This plate holds the steered drive wheel of a driverless stacker in its chassis. The datum is the steering axis; x is across the truck and y toward the forks, in mm.

- Slewing ring below: 240 outside, twelve M8 screws on a 217 circle. A 165 motor flange turns inside the deck.
- Steering gearmotor above: axis at x = -187.5, 60 spigot, four M6 screws on a 70 square.
- Castors below: axes at x = ±270, y = -15, four M8 screws each on a 56 square.
- Four chassis supports below, two M10 screws each: x = ±100 and ±140 at y = 114; x = ±352 at y = ±20. A shim on each, about 1 thick, is chosen at assembly, so that the deck lies on all four before it is screwed down.
- Steering: two M12 switches at x = ±130; two 16 stop pins on a 130 radius, 10° toward the forks.
- Hood pins, 8: x = ±215, y = -145. Pump hose, 13: x = 183, y = 95.
- Walls at x = ±370 and y = 132.
- Load: 7.3 kN upward at the axis.
- The ring's seat must stay flat and true; 150 a year.

The slewing ring needs a seat that welding has not distorted. The deck is therefore a loose plate, screwed to the chassis supports through eight 12 mm holes. Its outline is plasma-cut from S355, then the seat and holes are milled.

The ring sits in a recess 3 mm deep and 240.15 mm across, which centres it. The 190 mm opening leaves 12.5 mm all round the turning motor flange.

Thickness is 20 mm. As a check, take the deck as a simple beam between the side supports, 704 mm apart, with 7.3 kN in the middle and no help from the ring. The section through the opening then sees about 240 MPa, below yield.

The gearmotor's spigot hole is bored with the ring's recess, so the gear centres depend on the machine and not on fitting. The plate is 736 mm wide and stays 2 mm clear of the walls. Toward the nose it narrows to 490 mm, still wide enough for the hood pins.

CAD program (build123d, mm):

```python
"""Drive deck. Screwed to the chassis, so that no weld distorts the ring's seat.

Drawn at its place in the truck: the steering axis is at x = 0, y = -395, and z is the height above the floor."""

from build123d import *

X, Y, Z = Vector(1, 0, 0), Vector(0, 1, 0), Vector(0, 0, 1)
SIDES = (1, -1)
HALF = 380
BAY = -253
GAP = 2
HOOD_PIN = (215, -540)
SIDE_T = 10
BULKHEAD_T = 10
INSIDE = HALF - SIDE_T
BULKHEAD = BAY - BULKHEAD_T
DECK = (329, 349)
DECK_LUG_SCREWS = (20, 18)
DECK_LUG_X = 120
DECK_SHIM_T = 1
PUMP_PORT = (183, -300)
HOSE_HOLE = 32
CASTOR_X = 270
CASTOR_Y = -410
CASTOR_SCREWS = 28
STEER_Y = -395
STEER_RANGE = 90
STEER_MODULE = 2.5
STEER_TEETH = 132
PINION_TEETH = 18
PINION_X = -STEER_MODULE * (STEER_TEETH + PINION_TEETH) / 2
RING, RING_Z, RING_PCD = (115, 240, 28), 304, (139, 217)
RING_TOP = RING_Z + RING[2]
STEER_STOP_R = 130
STEER_STOP_ANGLE = 100
STOP_PIN = 16
SERVO_SCREWS = 35
PIN_PRESS, STOP_PRESS = 0.02, 0.03  # holes for pressed dowels are reamed this much under
CUT = Mode.SUBTRACT


def at(point, way=Z):
    return Plane(point, z_dir=way).location


def circle_of(d, count, first=0):
    return [polar(d / 2, first + 360 * k / count) for k in range(count)]


def corners(dx, dy, x=0, y=0):
    return [(x + a * dx, y + b * dy) for a in SIDES for b in SIDES]


def both(half):
    """A symmetric outline from its +u half."""
    return [*half, *[(-u, *rest) for u, *rest in reversed(half)]]


def across(axis, level):
    """The sketch plane square to an axis: its u and v are y and z, x and z, or x and y."""
    return {"x": Plane.YZ.offset(level), "y": Plane.XZ.offset(-level), "z": Plane.XY.offset(level)}[axis]


def outline(points, plane=Plane.XY):
    """A polygon; a third number rounds that corner."""
    with BuildSketch(plane) as sketch:
        Polygon(*[p[:2] for p in points], align=None)
        for u, v, *radius in points:
            if radius and radius[0]:
                fillet(vertices().sort_by_distance((u, v, 0))[0], radius[0])
    return sketch.sketch


def slab(points, axis, low, high, mode=Mode.ADD):
    extrude(outline(points, across(axis, low)), high - low, dir={"x": X, "y": Y, "z": Z}[axis], mode=mode)


def bosses(d, starts, way, length, mode=Mode.ADD):
    with Locations(*[at(p, way) for p in starts]):
        Cylinder(d / 2, length, align=(Align.CENTER, Align.CENTER, Align.MIN), mode=mode)


def holes(d, starts, way, depth):
    bosses(d, starts, way, depth, CUT)


def steer_marks(angle):
    """Two places on the stop circle, either side of straight ahead."""
    return [(x, STEER_Y + y) for x, y in (polar(STEER_STOP_R, -90 + s * angle) for s in SIDES)]


def castor_screws():
    return [p for s in SIDES for p in corners(CASTOR_SCREWS, CASTOR_SCREWS, s * CASTOR_X, CASTOR_Y)]


DECK_OPENING, RING_PILOT, SERVO_PILOT = 190, RING[1] + 0.15, 60
DECK_LUGS = [*[Pos(s * DECK_LUG_X, BULKHEAD, DECK[0] - DECK_SHIM_T) for s in SIDES], *[Pos(s * INSIDE, STEER_Y, DECK[0] - DECK_SHIM_T) * Rot(0, 0, -s * 90) for s in SIDES]]
LUG_HOLES = [(s * DECK_LUG_SCREWS[0], -DECK_LUG_SCREWS[1]) for s in SIDES]


def deck_screws():
    return [tuple((place * Pos(*spot)).position)[:2] for place in DECK_LUGS for spot in LUG_HOLES]


low, t = DECK[0], DECK[1] - DECK[0]
with BuildPart() as part:
    slab(both([(INSIDE - GAP, BULKHEAD - GAP), (INSIDE - GAP, -440), (335, -465), (262, -465, 12), (245, HOOD_PIN[1] - 18, 12)]), "z", *DECK)
    holes(12, [(x, y, low) for x, y in deck_screws()], Z, t)
    holes(DECK_OPENING, [(0, STEER_Y, low)], Z, t)
    holes(RING_PILOT, [(0, STEER_Y, low)], Z, RING_TOP - low)
    holes(SERVO_PILOT, [(PINION_X, STEER_Y, low)], Z, t)
    holes(9, [(x, STEER_Y + y, low) for x, y in circle_of(RING_PCD[1], 12, 15)], Z, t)
    holes(8, [(x, y, low) for x, y in castor_screws()], Z, t)
    holes(6, [(x, y, low) for x, y in corners(SERVO_SCREWS, SERVO_SCREWS, PINION_X, STEER_Y)], Z, t)
    holes(12, [(x, y, low) for x, y in steer_marks(STEER_RANGE)], Z, t)
    holes(STOP_PIN - STOP_PRESS, [(x, y, low) for x, y in steer_marks(STEER_STOP_ANGLE)], Z, t)
    holes(8 - PIN_PRESS, [(s * HOOD_PIN[0], HOOD_PIN[1], low) for s in SIDES], Z, t)
    holes(HOSE_HOLE, [(*PUMP_PORT, low)], Z, t)

result = part.part
```
